This shield carries an AC servo motor on its machine and holds the drive-end bearing. z runs inward from the mounting face; x and y start at the shaft axis.

- Machine: 130 j6 register in a recess 4 mm deep; four 11 mm holes on a 165 mm circle at 45°.
- Housing, from z = 16: 140 mm square, its corners cut away where x and y both pass 46 mm, to make room for the mounting bolts; bore 122, a 2 mm O-ring at its mouth, M6 threads 15 deep at (±60.5, ±37).
- Bearing 35 × 72 × 17 at z = 11 to 28, with a 2.5 mm bore circlip (DIN 472) behind it.
- Shaft seal 35 × 47 × 7 at z = 0.5 to 7.5.
- A shaft circlip, 44 mm across, turns at z = 9.5 to 11.
- The potted winding starts at z = 35.
- Loads: 2,250 N radial and 300 N axial at the bearing, 80 Nm about the axis, a 23.5 kg motor overhung.
- Dust-tight and jet-proof to IP65; 3,000 a year.

Spigot, seal, bearing and housing must share one axis, so one piece carries all four. I cast it in A356 in a gravity die, with 1 mm of stock on the spigot, the bearing's seat and the housing's ring, and turn both sides. The seal's bore is turned from the solid.

The flange is 16 mm thick. Inside it a 6 mm web with eight ribs carries the bearing load from the hub to the outer ring. The hub is 84 mm across, which leaves 6 mm round the bearing and 4.5 mm at the circlip groove. It ends at z = 33, 2 mm short of the winding. Thrust goes into a shoulder at z = 11 one way and into the circlip the other.

A ring 121.96 mm across and 6 mm long centres the housing. Four M6 screws pull it on from the front. Their counterbores are 6.5 mm deep, so the 6 mm heads stay below the mounting face. At 80 Nm each screw sees 80 / (4 × 0.071), about 280 N sideways, which friction in the joint holds.

The model, in build123d:

```python
"""Front shield."""

from math import cos, radians, sin, tan
from build123d import *

FRAME = 140
LEAD_IN = 0.5
PILOT_PLAY = 0.04
CLEARANCE = {2.5: 2.9, 3: 3.4, 4: 4.5, 6: 6.6}
GRAVITY_STOCK, GRAVITY_DRAFT = 1, 2
FLANGE_T, FLANGE_CORNER, FLANGE_DRAFT = 16, 12, 1
SPIGOT_D, SPIGOT_H = 130, 3.5
MOUNT_CIRCLE, MOUNT_HOLE = 165, 11
DISH_D, DISH_DEPTH, SEAL_BOSS_D = 118, 3, 60
FRONT_WEB, FRONT_HUB_D, FRONT_HUB_END = 6, 84, 33
RING_BORE, RING_H = 110, 6  # the ring that centres the shield in the housing
RIB_T = 5
FRONT_RIBS = 8
TIE_X, TIE_Y, TIE_SCREW = 60.5, 37, (6, 20)
TIE_COUNTERBORE = (10.5, 6.5)
BORE = 122
FRONT_BEARING = (35, 72, 17)
FRONT_BEARING_AT = 11
BORE_RING = (75, 2.65, 2.5)
SEAL, SEAL_AT, SEAL_STOP_D = (35, 47, 7), 0.5, 45  # DIN 3760
FRONT_BEARING_END = FRONT_BEARING_AT + FRONT_BEARING[2]


def polar(radius, angle):
    return radius * cos(radians(angle)), radius * sin(radians(angle))


def bolt_circle(diameter, count, first=0):
    return [polar(diameter / 2, first + k * 360 / count) for k in range(count)]


def four_corners(x, y):
    return [(x, y), (-x, y), (-x, -y), (x, -y)]


def lean(height, angle):
    """What a face gives way over that height at that draft."""
    return height * tan(radians(angle))


TIE_POINTS = four_corners(TIE_X, TIE_Y)
MOUNT_POINTS = bolt_circle(MOUNT_CIRCLE, 4, 45)
RING_R = (BORE - PILOT_PLAY) / 2
OUTSIDE = FRAME  # a radius beyond every corner
FRONT_SPIGOT = [(SPIGOT_D / 2 - LEAD_IN, -SPIGOT_H), (SPIGOT_D / 2, LEAD_IN - SPIGOT_H), (SPIGOT_D / 2, 0)]
FRONT_RING = [(RING_R - LEAD_IN, FLANGE_T + RING_H), (RING_R, FLANGE_T + RING_H - LEAD_IN), (RING_R, FLANGE_T)]
SEAL_SEAT = [(SEAL[1] / 2 + LEAD_IN, 0), (SEAL[1] / 2, 2 * LEAD_IN), (SEAL[1] / 2, SEAL_AT + SEAL[2]), (SEAL_STOP_D / 2, SEAL_AT + SEAL[2])]
FRONT_SEAT = [(FRONT_BEARING[1] / 2 + LEAD_IN, FRONT_HUB_END), (FRONT_BEARING[1] / 2, FRONT_HUB_END - LEAD_IN), (FRONT_BEARING[1] / 2, FRONT_BEARING_AT),
              (FRONT_BEARING[1] / 2 - 4, FRONT_BEARING_AT), (FRONT_BEARING[1] / 2 - 4, FRONT_BEARING_AT - 1), (SEAL_STOP_D / 2, FRONT_BEARING_AT - 1)]


def half_section(points, round_at=(), radius=0):
    """The face that a turned piece is revolved from, with the corners numbered in round_at rounded."""
    with BuildSketch() as face:
        Polygon(*points, align=None)
        if round_at:
            fillet([face.vertices().sort_by_distance((*points[k], 0))[0] for k in round_at], radius)
    return Plane.XZ * face.sketch


def rib(inner, outer, root, tip):
    """A drafted radial rib along X, from its root to its tip in z."""
    with BuildPart() as one:
        with BuildSketch(Plane.YZ.offset(inner)):
            foot = RIB_T / 2 + lean(abs(tip - root), GRAVITY_DRAFT)
            Polygon((-foot, root), (foot, root), (RIB_T / 2, tip), (-RIB_T / 2, tip), align=None)
            fillet(vertices().group_by(Axis.Y)[-1 if tip > root else 0], 1.5)
        extrude(amount=outer - inner, dir=(1, 0, 0))
    return one.part


def front_shield_casting():
    s, floor = GRAVITY_STOCK, DISH_DEPTH + FRONT_WEB
    ring_end, hub_end, seat = FLANGE_T + RING_H + s, FRONT_HUB_END + s, FRONT_BEARING[1] / 2 - s
    with BuildPart() as casting:
        with BuildSketch(Plane.XY.offset(FLANGE_T + s)):
            RectangleRounded(FRAME, FRAME, FLANGE_CORNER)
        extrude(amount=-(FLANGE_T + 2 * s), taper=FLANGE_DRAFT)
        Cylinder(RING_R, 2 * FRAME, mode=Mode.SUBTRACT)
        revolve(half_section([
            (0, -s), (SEAL_BOSS_D / 2 - 2, -s), (SEAL_BOSS_D / 2, DISH_DEPTH), (DISH_D / 2 - 2, DISH_DEPTH), (DISH_D / 2, -SPIGOT_H - s),
            (SPIGOT_D / 2 + s, -SPIGOT_H - s), (SPIGOT_D / 2 + s + 0.2, -s), (RING_R + s + 0.3, FLANGE_T + s), (RING_R + s, ring_end), (RING_BORE / 2, ring_end),
            (RING_BORE / 2 - lean(ring_end - floor, GRAVITY_DRAFT), floor), (FRONT_HUB_D / 2 + lean(hub_end - floor, GRAVITY_DRAFT), floor), (FRONT_HUB_D / 2, hub_end),
            (seat, hub_end), (seat - lean(hub_end - FRONT_BEARING_AT, GRAVITY_DRAFT), FRONT_BEARING_AT + s), (0, FRONT_BEARING_AT + s)],
            round_at=(2, 3, 10, 11, 14), radius=3), Axis.Z)
        with PolarLocations(0, FRONT_RIBS, 180 / FRONT_RIBS):
            add(rib(FRONT_HUB_D / 2 - 1, RING_BORE / 2 + 1, floor - 1, FLANGE_T + 3))
    return casting.part


front, back = -2 * SPIGOT_H, 2 * FRONT_HUB_END
with BuildPart() as shield:
    add(front_shield_casting())
    revolve(half_section([(DISH_D / 2 - 2, front), (DISH_D / 2 - 2, -SPIGOT_H), *FRONT_SPIGOT, (OUTSIDE, 0), (OUTSIDE, front)]), Axis.Z, mode=Mode.SUBTRACT)
    revolve(half_section([(RING_BORE / 2 - 1, back), (RING_BORE / 2 - 1, FLANGE_T + RING_H), *FRONT_RING, (OUTSIDE, FLANGE_T), (OUTSIDE, back)]), Axis.Z, mode=Mode.SUBTRACT)
    revolve(half_section([(0, front), (SEAL_BOSS_D / 2, front), (SEAL_BOSS_D / 2, 0), *SEAL_SEAT, *FRONT_SEAT[::-1],
                          (FRONT_HUB_D / 2 + 1, FRONT_HUB_END), (FRONT_HUB_D / 2 + 1, back), (0, back)]), Axis.Z, mode=Mode.SUBTRACT)
    with Locations((0, 0, FRONT_BEARING_END + BORE_RING[1] / 2)):
        Cylinder(BORE_RING[0] / 2, BORE_RING[1], mode=Mode.SUBTRACT)
    with Locations(Plane.XY.rotated((180, 0, 0))):
        with Locations(MOUNT_POINTS):
            Hole(MOUNT_HOLE / 2)
        with Locations(TIE_POINTS):
            CounterBoreHole(CLEARANCE[TIE_SCREW[0]] / 2, TIE_COUNTERBORE[0] / 2, TIE_COUNTERBORE[1])

result = shield.part
```
